A robot arm stands on a square steel column, and this part joins the column's lower end to the machine's base. The datum is the column's axis.

- Above: steel tube, 200 × 200 mm outside, 8 mm wall, to be joined for good and square.
- Below: a flat pad of 300 × 300 mm with a 150 mm hole in its middle. It has eight M12 threads, 15 mm deep, at (±128, ±128), (±128, 0) and (0, ±128) mm.
- The column must come off with a hex key from above.
- Worst load: a tilting moment of 2,700 Nm in any direction, when the shoulder's brake closes with the arm stretched upward. That is 1,560 Nm at the shoulder, and a sideways push of 1,560 / 1.8 = 870 N that acts there, 1.3 m above this part.
- Indoors, painted with the column.
- 200 a year.

The tilting moment goes from the tube's walls out to the screws, so this is a bending plate. If only the outer rows work, each of three screws takes 2,700 / 0.256 / 3 = 3.5 kN. They pull 28 mm outside the tube, and at the tube's face a 300 mm wide, 15 mm thick plate sees 6 × 3 × 3,520 × 28 / (300 × 15²) = 26 MPa. When the arm tilts toward a corner, the screw there takes √2 times as much, 5.0 kN. It pulls 46 mm outside the tube's corner, which is rounded to 16 mm, and the plate is 154 mm wide there: 6 × 4,970 × 46 / (154 × 15²) = 40 MPa. S235 carries that easily.

The plate is as large as the pad, with 10 mm corners and eight 13.5 mm holes. An M12 head leaves 19 mm to the tube, for the weld and the key. The 150 mm hole in the middle matches the pad's and saves 2 kg.

It is laser-cut flat, holes included, and welded to the tube.

CAD program (FreeCAD, mm):

```python
"""Column foot."""

import FreeCAD as App
import Part
from FreeCAD import Vector

PAD_W = 300
PAD_T = 15
PAD_PITCH = 128
PAD_R = 10
M12_CLEAR = 13.5
BORE_D = 150

PAD_SPOTS = [(i * PAD_PITCH, j * PAD_PITCH) for i in (-1, 0, 1) for j in (-1, 0, 1) if i or j]

flat = Part.makeBox(PAD_W, PAD_W, PAD_T, Vector(-PAD_W / 2, -PAD_W / 2, 0))
corners = [e for e in flat.Edges if e.BoundBox.ZLength > PAD_T / 2]
flat = flat.makeFillet(PAD_R, corners)

holes = [Part.makeCylinder(M12_CLEAR / 2, PAD_T + 2, Vector(x, y, -1)) for x, y in PAD_SPOTS]
holes.append(Part.makeCylinder(BORE_D / 2, PAD_T + 2, Vector(0, 0, -1)))

result = flat.cut(holes)
Part.show(result)
```
